The battery of an outdoor rover stands on the hull floor and needs a seat that keeps it in place over bumps and in hard stops. Measure from the middle of the battery.

- Battery: 180 mm across the rover, 300 mm along it, 168 mm high, 12 kg.
- It rests on a soft mat, 3 mm thick when loaded.
- Floor studs: M6 at 105 mm to each side and 70 mm fore and aft.
- Two straps cross over the battery and end on the same studs. They hold it down and sideways, but not lengthwise.
- Lengthwise load: 3 g, or 353 N.
- Cross walls stand 170 mm fore and aft.
- The battery is lifted straight out from above.
- One per rover, 50 a year.

What the straps leave open is sliding fore and aft, so the tray is a shallow channel with a lip at each end of the battery. It is laser-cut from 2 mm 5052-H32 and folded twice, with no tool to pay for.

The lips stand 302 mm apart inside, 1 mm clear of the battery at each end, so it drops in easily and cannot gather speed before it touches. They are 26 mm high, which is 21 mm above the battery's underside on its mat. If all 353 N pressed at the top edge over 172 mm, the lip's root would see 353 × 24 / 115 = 74 MPa, well below yield.

Across the rover the tray is 234 mm wide, so it reaches 12 mm past the studs and the strap ends stand on it. Four 7 mm holes fit over the M6 studs, and the same nuts clamp strap and tray.

The model, in build123d:

```python
"""Battery tray."""

from build123d import *

PANEL_T = 2  # the sheet's thickness
BATTERY = (180, 300, 168)
STRAP_Y = 70
STRAP_STUD_X = 105
CLEAR = {3: 3.4, 4: 4.5, 5: 5.5, 6: 6.6, 8: 9, 10: 11}


def beside(line, distance):
    """The line that runs that far to the left of the given one."""
    ways = [(Vector(b) - Vector(a)).normalized() for a, b in zip(line, line[1:])]
    lefts = [Vector(-w.Y, w.X) for w in ways]
    mitres = [lefts[0], *((a + b) / (1 + a.dot(b)) for a, b in zip(lefts, lefts[1:])), lefts[-1]]
    return [(p[0] + m.X * distance, p[1] + m.Y * distance) for p, m in zip(line, mitres)]


def sheet_section(line, thickness, radius):
    """Side view of a sheet that is folded along the line, with that radius inside its bends."""
    back = beside(line, thickness)
    with BuildSketch(Plane.YZ) as section:
        Polygon(*line, *back[::-1], align=None)
        for before, corner, after, behind in zip(line, line[1:], line[2:], back[1:]):
            turns_left = (Vector(corner) - Vector(before)).cross(Vector(after) - Vector(corner)).Z > 0
            inside, outside = (behind, corner) if turns_left else (corner, behind)
            fillet(section.vertices().sort_by_distance(inside)[0], radius)
            fillet(section.vertices().sort_by_distance(outside)[0], radius + thickness)
    return section.sketch


STRAP_STUDS = [(x, y) for y in (-STRAP_Y, STRAP_Y) for x in (-STRAP_STUD_X, STRAP_STUD_X)]


def channel_line(width, height):
    return [(-width / 2, height), (-width / 2, 0), (width / 2, 0), (width / 2, height)]


BATTERY_TRAY_LINE = channel_line(BATTERY[1] + 2 * PANEL_T + 2, 26)
line = BATTERY_TRAY_LINE
length = 2 * (STRAP_STUD_X + 12)
holes = [(CLEAR[6] + 0.4, STRAP_STUDS)]

with BuildPart() as tray:
    extrude(sheet_section(line, PANEL_T, PANEL_T), amount=length / 2, both=True)
    for diameter, places in holes:
        with Locations(places):
            Hole(diameter / 2)

result = tray.part
```
